Each end of a tubular underwater housing needs a ring that seals in the tube and gives a removable cap its seat. From the tube's end inward, the tube is 190 mm outside; its bore, opened to 183.6 mm at the very end by a chamfer, is 182.6 mm for 11 mm, narrows over the next 3 mm, and is a finished 181 mm up to 32 mm. Six holes for M4 countersunk screws pass its wall 7 mm from the end. The cap is flat, 190 mm across, with a centring step 153.7 mm in diameter and 4 mm long, and six M4 screws on a 172 mm circle. Outside pressure reaches 15 bar in sea water and drives the cap inward with 43 kN; inside pressure can reach 0.7 bar before a valve opens. The cap comes off for service. At two of a vehicle's four ends the ring stays in; at the other two the cap carries the electronics or the cells on 179.4 mm discs, and the ring comes out with it. One of the four caps has a handle, which is lifted with 210 N, 56 mm outside the cap. We build 24 ends a year.

Seals decide this part: it is turned from thick 6061-T6 tube, with the face groove and threads added afterwards, and hard anodised.

A 6 mm lip rests on the tube's end. At 15 bar it bears there on about 1,880 mm², so 43 kN gives 23 MPa. The screws don't carry that load. They hold against inside pressure: 0.07 x 25,700 mm² = 1.8 kN, or 300 N each. The cap's screws also squeeze the face ring, which takes roughly 1 to 2 N per mm of its 500 mm, or up to 170 N each. Lifting by the handle, 72 mm outside the tube's end, tips that end with 15 Nm and adds under 40 N to a screw. That makes about 510 N at most, which is little for an M4 screw.

The spigot is 180.8 mm across and 30 mm long. Two grooves with a 176.2 mm floor take rings of 3 mm cord and squeeze them to 2.4 mm, by a fifth. They lie 17.5 and 24.5 mm in, behind the screw holes, so those holes need no seal.

A face groove 2 mm deep takes a 2.5 mm cord under the cap, inside the cap's screws. The 154 mm bore centres the cap's step. Cap threads and tube threads are set 30° apart, so they don't meet.

CAD program (CadQuery, mm):

```python
"""Flange. z = 0 is the tube's end, and z points out of the tube."""

import math
import cadquery as cq

TUBE_D = 190
SEAL_D = 181
FLANGE_BORE = 154
LIP_T = 6
SPIGOT_L = 30
RELIEF_D = 182.6
RELIEF_L = 11
RING_Z = (-17.5, -24.5)
GROOVE_D = 176.2
FACE_RING_D = 158
CAP_PCD = 172
TUBE_SCREW_Z = -7
TUBE_SCREW_ANGLES = (30, 90, 150, 210, 270, 330)
TUBE_SCREW_TAP = 7.5
PITCH = {3: 0.5, 4: 0.7, 5: 0.8, 6: 1.0, 8: 1.25, 10: 1.5}
UP = (0, 0, 1)


def polar(r, angle):
    return r * math.cos(math.radians(angle)), r * math.sin(math.radians(angle))


def seat(at, out=UP):
    """A place on a face: z points out of it."""
    return cq.Plane(origin=tuple(at), normal=tuple(out))


def level(points, z, out=UP):
    return [seat((x, y, z), out) for x, y in points]


def bore(body, places, d, depth):
    for place in places:
        body = body.cut(cq.Workplane(place).circle(d / 2).extrude(-depth))
    return body


def tap(body, places, d, depth):
    """Blind threads, drilled three pitches deeper."""
    body = bore(body, places, d, depth)
    return bore(body, places, round(d - PITCH[d], 1), depth + 3 * PITCH[d])


CAP_SCREWS = [polar(CAP_PCD / 2, 60 * k) for k in range(6)]


def tube_seats(z, r):
    return [seat((*polar(r, angle), z), (*polar(1, angle), 0)) for angle in TUBE_SCREW_ANGLES]


SPIGOT_R, GROOVE_W, FACE_GROOVE = SEAL_D / 2 - 0.1, 4, (FACE_RING_D / 2 - 0.2, FACE_RING_D / 2 + 3.3, 2)
FLANGE_STEP = [(RELIEF_D / 2 - 0.1, 0), (RELIEF_D / 2 - 0.1, 0.5 - RELIEF_L), (SPIGOT_R, -1 - RELIEF_L)]  # it fills the tube's relief, under the screws
FLANGE_SEATS = tube_seats(TUBE_SCREW_Z, FLANGE_STEP[0][0])
FLANGE_SPIGOT = [(SPIGOT_R, 2 - SPIGOT_L), (SPIGOT_R - 0.7, -SPIGOT_L)]
FLANGE_INSIDE = [(83, -SPIGOT_L), (83, -20), (FLANGE_BORE / 2, -14), (FLANGE_BORE / 2, LIP_T - 0.5), (FLANGE_BORE / 2 + 0.5, LIP_T)]

grooves = [p for z in RING_Z for p in ((SPIGOT_R, z + GROOVE_W / 2), (GROOVE_D / 2, z + GROOVE_W / 2), (GROOVE_D / 2, z - GROOVE_W / 2), (SPIGOT_R, z - GROOVE_W / 2))]
flange = (
    cq.Workplane("XZ")
    .polyline([(TUBE_D / 2, LIP_T), (TUBE_D / 2, 0), *FLANGE_STEP, *grooves, *FLANGE_SPIGOT, *FLANGE_INSIDE])
    .close()
    .revolve(360, (0, 0, 0), (0, 1, 0))
)
face_groove = (
    cq.Workplane("XY", origin=(0, 0, LIP_T))
    .circle(FACE_GROOVE[1])
    .circle(FACE_GROOVE[0])
    .extrude(-FACE_GROOVE[2])
)
flange = flange.cut(face_groove)
flange = tap(flange, level(CAP_SCREWS, LIP_T), 4, 12.5)
flange = tap(flange, FLANGE_SEATS, 4, TUBE_SCREW_TAP)

result = flange
```
